In a robot's gripper, each finger moves on parallel links, and this part is the pivot where a pair of links meets the finger or the palm. The two links lie with their inner faces 40 mm apart. Between them are two aluminium plates, 2 mm thick, with 6 mm reamed holes; their outer faces are 38 or 39 mm apart. The links must swing freely against the plates, and both links of a pair must move as one. When the finger servo stalls near the closed position, the pivot carries about 300 N across its axis. There is dust and no regular oiling. Twelve a year.

The post is clamped between the two links by an M3 screw in each end, so the pair moves as one and the post turns in the plates. Its 40 mm length sets the links' spacing and leaves 0.5 or 1 mm beside each plate, so tightening the screws can't pinch the joint.

I make it from stainless 303 bar, which cuts and taps easily and doesn't rust in a dry pivot. It is ground to 5.94 mm, 0.06 mm under the plates' holes. With 150 N on each plate the pressure is 150 / (5.94 x 2) = 13 MPa, low enough for slow, short swings without a bush.

The threads are 7.5 mm deep. Both ends are chamfered by 0.5 mm, so that the post enters the holes easily.

The model, in OpenSCAD:

```openscad
// Link post.

$fn = 96;

PITCH = 0.5;  // of an M3 thread
LEAD_IN = 0.5;
PALM_HALF = 34 / 2;
LINK_HALF = PALM_HALF + 3;
LINK_POST_D = 6;
LINK_PIN_D = LINK_POST_D - 0.06;

d = LINK_PIN_D;
length = 2 * LINK_HALF;
m = 3;
depth = 7.5;
eps = 0.01;

module rod_profile(d, length) {
    polygon([
        [0, 0],
        [d / 2 - LEAD_IN, 0],
        [d / 2, LEAD_IN],
        [d / 2, length - LEAD_IN],
        [d / 2 - LEAD_IN, length],
        [0, length]
    ]);
}

// A round hole from the origin, to a depth under it.
module hole(d, depth) {
    translate([0, 0, -depth])
        cylinder(d = d, h = depth + eps);
}

// A blind thread, with the tapping drill three pitches deeper.
module tapped(m, depth) {
    hole(m, depth);
    hole(m - PITCH, depth + 3 * PITCH);
}

difference() {
    rotate_extrude()
        rod_profile(d, length);
    translate([0, 0, length])
        tapped(m, depth);
    mirror([0, 0, 1])
        tapped(m, depth);
}
```
